Please design the piston that draws the vacuum in our lifter. Datum: centre of the underside, z up.

It moves 100 mm in a 346 mm bore, sealed by a rolling diaphragm that needs a 15 mm gap all round. The diaphragm's 3 mm inner rim starts at radius 149 and must be squeezed to 2.4 mm under a flat ring (268 to 318 mm) at z 142, held by twelve M6 screws on a 284 mm circle, the first at 15°.

A lift stop, 124 mm across, bolts on at z 26 with eight M10 screws on a 102 mm circle, the first at 22.5°. Inside it, a 69 mm cam flange lands at z 26. In the centre sits a pressed valve seat: 30 mm shank, flange 40 x 4 mm with its top at z 15.

Two 46 mm rubber discs on M6 shoulder screws, at radius 100 (135° and 315°), must let out 6.9 l/s as it sinks. An M5 elbow goes at radius 100, 45°. Vacuum pulls down with 6.3 kN. 200 a year.

The rim sits high and the lifting point low, so the piston is a cup. Sand-cast A356 keeps it light, and 200 a year doesn't justify a metal die. The outside, rim and raised faces are turned after casting.

The outside is 316 mm, which leaves the diaphragm its 15 mm. The wall is 22 mm at the rim, because the diaphragm's seat and the M6 threads lie side by side there. The seat is cut 2.4 mm deep, so the ring closes metal to metal and sets the squeeze.

The floor is 14 mm. Treated as a cantilever from the central pad, it sees about 21 MPa at full vacuum. The pad rises to 26 mm, so that the M10 holes end blind and airtight. A pocket 50 mm across and 11 mm deep sinks the valve below the face that the cam lands on.

Each disc covers six 10 mm ports: 942 mm² in all, or about 7 m/s. The ports stop 4.5 mm short of the disc's edge, which leaves a sealing land.

The model, in CadQuery:

```python
"""Piston."""

import math
import cadquery as cq

G14, G38 = 13.16, 16.662  # pipe threads G1/4 and G3/8, ISO 228
PITCH = {3: 0.5, 4: 0.7, 5: 0.8, 6: 1, 8: 1.25, 10: 1.5, 12: 1.75, 16: 2, 20: 2.5, G14: 1.337, G38: 1.337}
TAP_DRILL = {3: 2.5, 4: 3.3, 5: 4.2, 6: 5, 8: 6.8, 10: 8.5, 12: 10.2, G14: 11.8, G38: 15.5}
PISTON_R, PISTON_H, PISTON_WALL, PISTON_FLOOR, PISTON_PAD_R, PISTON_PAD = 158, 142, 22, 14, 68, 26
FLOOR_BOSS_R, EXHAUST_ANGLES, TAPPING_ANGLE, TAPPING_BOSS_D = 100, (135, 315), 45, 20  # bosses in the floor: two exhaust valves, and the tapping for the cover's gauge
EXHAUST_BOSS_D = 50
EXHAUST_PORT = 10
EXHAUST_PORT_R = 13.5
EXHAUST_PORTS = 6
EXHAUST_TAP = 13
RING_SCREW_R = 142
RING_SCREWS = 12
RING_TAP = 15.5
RIM_GAP = 2.4
RIM_SEAT_R = (148, 192)
STOP_SCREW_R = 51
STOP_SCREWS = 8
STOP_TAP = 17.5
VALVE_SEAT_D = 30
VALVE_SEAT_FLANGE = (40, 4)
VALVE_POCKET = (50, 11)  # the valve lies sunk in the pad, which the lower cam's flange lands on
PISTON_STUD = (5, 4, 8, 4)


def polar(r, angle):
    return r * math.cos(math.radians(angle)), r * math.sin(math.radians(angle))


def ring_of(r, count, start=0):
    return [polar(r, start + 360 * k / count) for k in range(count)]


def section(*corners):
    """Half section for a revolve about z: corners (r, z), or (r, z, radius) where one is rounded."""
    points = [c[:2] for c in corners]
    sketch = cq.Sketch().polygon(points + points[:1])
    for r, z, radius in (c for c in corners if len(c) == 3):
        sketch = sketch.reset().vertices(cq.selectors.NearestToPointSelector((r, z, 0))).fillet(radius)
    return sketch.reset()


def drill_depth(d, tap_depth):
    """Full-diameter depth of the tap drill under a blind thread."""
    return tap_depth + 1.6 * PITCH[d]


def tapped(d, depth, places, z):
    """Blind threads down from the places at height z, each with the drill's point."""
    drill, deep = TAP_DRILL[d], drill_depth(d, depth)
    tool = (
        cq.Workplane("XZ")
        .polyline([(0, 0), (d / 2, 0), (d / 2, -depth), (drill / 2, -depth), (drill / 2, -deep), (0, -deep - 0.3 * drill)])
        .close()
        .revolve(360, (0, 0, 0), (0, 1, 0))
        .val()
    )
    return cq.Workplane("XY", origin=(0, 0, z)).pushPoints(places).eachpoint(lambda loc: tool.moved(loc), True)


def bosses(d, height, places, z):
    """Cast bosses, with draft, up from the places at height z."""
    cone = cq.Solid.makeCone(d / 2 + height / 10, d / 2, height)
    return cq.Workplane("XY", origin=(0, 0, z)).pushPoints(places).eachpoint(lambda loc: cone.moved(loc), True)


RING_HOLES, STOP_HOLES = ring_of(RING_SCREW_R, RING_SCREWS, 15), ring_of(STOP_SCREW_R, STOP_SCREWS, 180 / STOP_SCREWS)
EXHAUSTS, TAPPING_AT = [polar(FLOOR_BOSS_R, angle) for angle in EXHAUST_ANGLES], polar(FLOOR_BOSS_R, TAPPING_ANGLE)
EXHAUST_HOLES = [(x + a, y + b) for x, y in EXHAUSTS for a, b in ring_of(EXHAUST_PORT_R, EXHAUST_PORTS)]
TAPPING_TAP = PISTON_STUD[1] + 3

inner = PISTON_R - PISTON_WALL
profile = section(
    (0, 0),
    (PISTON_R, 0, 4),
    (PISTON_R, PISTON_H - RIM_GAP, 2),
    (RIM_SEAT_R[0], PISTON_H - RIM_GAP),  # seat of the diaphragm's inner rim
    (RIM_SEAT_R[0], PISTON_H),
    (inner, PISTON_H),
    (inner - 4, PISTON_FLOOR, 8),
    (PISTON_PAD_R + 10, PISTON_FLOOR, 6),
    (PISTON_PAD_R, PISTON_PAD),
    (0, PISTON_PAD),
)

body = (
    cq.Workplane("XZ")
    .placeSketch(profile)
    .revolve(360, (0, 0, 0), (0, 1, 0))
    .union(bosses(EXHAUST_BOSS_D, PISTON_PAD - PISTON_FLOOR, EXHAUSTS, PISTON_FLOOR))
    .union(bosses(TAPPING_BOSS_D, PISTON_PAD - PISTON_FLOOR, [TAPPING_AT], PISTON_FLOOR))
)

body = (
    body.copyWorkplane(cq.Workplane("XY", origin=(0, 0, PISTON_PAD)))
    .pushPoints([(0, 0)])
    .hole(*VALVE_POCKET)
    .pushPoints([(0, 0)])
    .cboreHole(VALVE_SEAT_D, VALVE_SEAT_FLANGE[0] + 0.5, VALVE_POCKET[1] + VALVE_SEAT_FLANGE[1], PISTON_PAD)
    .pushPoints(EXHAUST_HOLES)
    .hole(EXHAUST_PORT, PISTON_PAD)
    .pushPoints([TAPPING_AT])
    .hole(5, TAPPING_TAP)
    .pushPoints([TAPPING_AT])
    .hole(TAP_DRILL[5], PISTON_PAD)
)

result = (
    body.cut(tapped(10, STOP_TAP, STOP_HOLES, PISTON_PAD))
    .cut(tapped(6, EXHAUST_TAP, EXHAUSTS, PISTON_PAD))
    .cut(tapped(6, RING_TAP, RING_HOLES, PISTON_H))
)
```
